A benchtop vacuum oven, 1,000 a year, needs a front wall that joins its base and partition and fits inside a 1.2 mm wrapper, 711 × 511 mm outside, screwed on 10 mm behind the wall's face at heights 195.5 and 480.5 mm. From the cabinet's lower left corner, a 443 × 373 mm gasket with R37 corners passes through at (425.5, 255.5), and M5 screws ±150, ±204 mm from there hold the chamber's front, 405 N (55 % of 75 kg, with shelves and their load). A 137 mm control column, open behind between 16 mm returns, is screwed on at x 10 and 127, heights 40.5 and 470.5; a 22 mm latch hook turns at (171, 252), with clinch nuts for its keeper 25 mm above and below; M5 hinge screws at x 667 and 698, heights 24.5 and 487, enter tapped pads; a wiring elbow needs a 20 mm hole at (680, 128).

Chamber, door, latch and column all take their places from this wall, so I cut every opening in one sheet of 1.2 mm DC01 steel by laser and then fold it. It measures 708.6 × 508.6 mm, one sheet thickness inside the cabinet's outline. Flanges 16 mm deep on all four sides stiffen the rim and take the wrapper's screws and the weld to the base.

The chamber opening is 447 × 377 mm with 39 mm corners, which leaves 2 mm all round the gasket. Behind the column, a 103 × 461 mm opening passes pipes and wires and leaves 15.8 mm of sheet at the left and 17 mm at the right for the column's returns. The 82 mm strip between the openings carries the latch, whose 32 mm hole clears the hook by 5 mm.

Holes for chamber and hinge screws are 6.4 mm, so M5 screws can shift 0.7 mm each way to meet welded parts. The keeper's two take the shanks of the clinch nuts.

The part in CadQuery (millimetres):

```python
"""Front frame."""

import cadquery as cq

WIDTH, HEIGHT, FOOT_H = 711, 511, 30
T, LAP = 1.2, 16  # sheet and flanges
COLUMN_W = 137
CX, CZ = 425.5, FOOT_H + HEIGHT / 2  # middle of door and chamber
PILOT = 3.2
CLEAR = 4.8
ROOM_W = 419
ROOM_H = 349
ROOM_R = 25
FLANGE_HOLES = [(x, y) for x in (-150, 150) for y in (-204, 204)]
DOOR_H = 510
HINGE_X = 698
WASHER_T = 2
HINGE_T = 4
HINGE_SPAN = 31
HINGE_SLOT_Z = 30
LATCH_X, LATCH_Z = 171, 282
KEEPER_HOLES = [(0, -25), (0, 25)]
ELBOW_HOLE = 20
FRAME_OPENING = COLUMN_W - 2 * LAP - 2


def spots(at, points):
    return [(at[0] + x, at[1] + y) for x, y in points]


# places on the frame's face, from its middle
ROOM_AT = (CX - WIDTH / 2, 0)
COLUMN_AT = ((COLUMN_W - WIDTH) / 2, 0)
KEEPER_AT = (LATCH_X - WIDTH / 2, LATCH_Z - CZ)
ELBOW_AT = (680 - WIDTH / 2, 158 - CZ)
WRAPPER_SCREWS = [(-60, -10), (225, -10)]  # y and z, in both side flanges
COLUMN_SCREWS = [(x - WIDTH / 2, y) for x in (10, COLUMN_W - 10) for y in (-215, 215)]
FLANGE_SCREWS, KEEPER_SCREWS = spots(ROOM_AT, FLANGE_HOLES), spots(KEEPER_AT, KEEPER_HOLES)
HINGE_Z = DOOR_H / 2 + WASHER_T + HINGE_T - HINGE_SLOT_Z
HINGE_SCREWS = [(HINGE_X - x - WIDTH / 2, y) for x in (0, HINGE_SPAN) for y in (-HINGE_Z, HINGE_Z + 0.3)]


def channel(plane, width, length, depth):
    """A sheet with a flange along two sides, bent square with an inside radius of T."""
    return (
        cq.Workplane(plane)
        .moveTo(-width / 2, -depth)
        .vLineTo(-2 * T)
        .tangentArcPoint((2 * T, 2 * T))
        .hLineTo(width / 2 - 2 * T)
        .tangentArcPoint((2 * T, -2 * T))
        .vLineTo(-depth)
        .hLine(-T)
        .vLineTo(-2 * T)
        .tangentArcPoint((-T, T))
        .hLineTo(-width / 2 + 2 * T)
        .tangentArcPoint((-T, -T))
        .vLineTo(-depth)
        .close()
        .extrude(length / 2, both=True)
    )


def pan(w, h, depth):
    """A panel with four flanges."""
    return channel("XZ", w, h - 4 * T, depth).union(channel("YZ", h, w - 4 * T, depth))


def opening(at, w, h, r):
    """A tool for a window with round corners."""
    return cq.Workplane("XY").center(*at).rect(w, h).extrude(-T).edges("|Z").fillet(r)


def holes(places, d):
    """A tool for holes through the face."""
    return cq.Workplane("XY").pushPoints(places).circle(d / 2).extrude(-T)


result = (
    pan(WIDTH - 2 * T, HEIGHT - 2 * T, LAP)
    .cut(opening(ROOM_AT, ROOM_W + 28, ROOM_H + 28, ROOM_R + 14))
    .cut(opening(COLUMN_AT, FRAME_OPENING, HEIGHT - 50, 8))
    .cut(cq.Workplane("YZ").pushPoints(WRAPPER_SCREWS).circle(PILOT / 2).extrude(WIDTH / 2, both=True))
    .cut(holes(COLUMN_SCREWS, CLEAR))
    .cut(holes(FLANGE_SCREWS + HINGE_SCREWS + KEEPER_SCREWS, 6.4))
    .cut(holes([KEEPER_AT], 32))
    .cut(holes([ELBOW_AT], ELBOW_HOLE))
)
```
